This is the top plate at the rear of a counterbalanced glass carrier. The boom's column is bolted to it and the steering passes through it. Positions are from the centre line (x) and the front axle (y, rearward).

1. It lies on two upright plates, at x = ±48 to ±58, which run from y = 1,080 to 1,680. A 6 mm tail plate closes them behind.
2. The column's foot is 20 mm thick and takes six M16 screws, 40 mm long on 3.4 mm washers, at x = ±78, y = 1,105, 1,200 and 1,295.
3. At worst the column pulls up with 42 kN at y = 1,305, and is pushed rearward with 6 kN, 530 mm above the deck.
4. A steering housing of 96 mm diameter stands at y = 1,465.
5. Thirteen hoses and cables, up to 13 mm thick, rise between the upright plates at y = 1,335 to 1,385.
6. Covers begin at x = ±101.
7. 60 a year, used outdoors.

The column tries to lift off, so the screws and their threads come first. By my sum the worst screw pulls about 10 kN. It sits 20 mm outside the upright plate, which bends the deck by only 0.2 kN m, some 40 MPa at 20 mm thickness. The thickness is there for the thread: the screws reach 16.6 mm into tapped holes, a full diameter, and need no nuts under the deck.

The plate is laser-cut S355, 200 mm wide, which leaves 1 mm to each cover. It runs from y = 1,080 to 1,686, so that it also covers the tail plate's edge.

The housing's hole is 96.4 mm, for an easy fit before welding. The hose way is 88 x 60 mm with 12 mm corners. It stays inside the upright plates, has room for an edge strip, and leaves 27 mm of steel to the housing's hole.

The model, in build123d:

```python
"""Deck."""

from build123d import *

SIDES = (1, -1)
CUT = Mode.SUBTRACT
WELD_PLAY = 0.4
TAB_T = 6
SPINE_IN = 48
TAIL_Y = 1680
DECK_T = 20
DECK_HALF = 100
DECK_FRONT = 1080
DECK_WAY, DECK_WAY_Y = (88, 60, 12), 1360
KING_Y = 1465
FOOT_BOLTS = [(s * 78, y) for s in SIDES for y in (1105, 1200, 1295)]


def outline(*points, on=Plane.XY):
    """A closed sketch through corners (x, y) or (x, y, radius)."""
    with BuildSketch(on) as sketch:
        flat = [p[:2] for p in points]
        turn = sum(a[0] * b[1] - a[1] * b[0] for a, b in zip(flat, flat[1:] + flat[:1]))
        Polygon(*(flat if turn > 0 else flat[::-1]), align=None)
        for x, y, radius in (p for p in points if len(p) == 3):
            fillet(sketch.vertices().sort_by_distance((x, y, 0))[0], radius)
    return sketch.sketch


def panel(x0, x1, y0, y1, radius=0, on=Plane.XY):
    """A rectangle between those limits, with round corners."""
    return outline(*[(x, y, radius) if radius else (x, y) for x, y in ((x0, y0), (x1, y0), (x1, y1), (x0, y1))], on=on)


def centred(width, height, radius=0, on=Plane.XY):
    return panel(-width / 2, width / 2, -height / 2, height / 2, radius, on)


def circles(d, points, on=Plane.XY):
    with BuildSketch(on) as sketch:
        with Locations(*points):
            Circle(d / 2)
    return sketch.sketch


def holes(d, points=((0, 0),), on=Plane.XY, depth=None):
    """Holes square to a plane: right through, or so deep below it."""
    extrude(circles(d, points, on), -(depth or 3000), both=depth is None, mode=CUT)


with BuildPart() as part:
    extrude(panel(-DECK_HALF, DECK_HALF, DECK_FRONT, TAIL_Y + TAB_T, 8), DECK_T)
    holes(2 * SPINE_IN + WELD_PLAY, [(0, KING_Y)])
    extrude(centred(*DECK_WAY, Plane((0, DECK_WAY_Y, 0))), DECK_T, mode=CUT)  # hose way
    holes(16, FOOT_BOLTS)

result = part.part
```
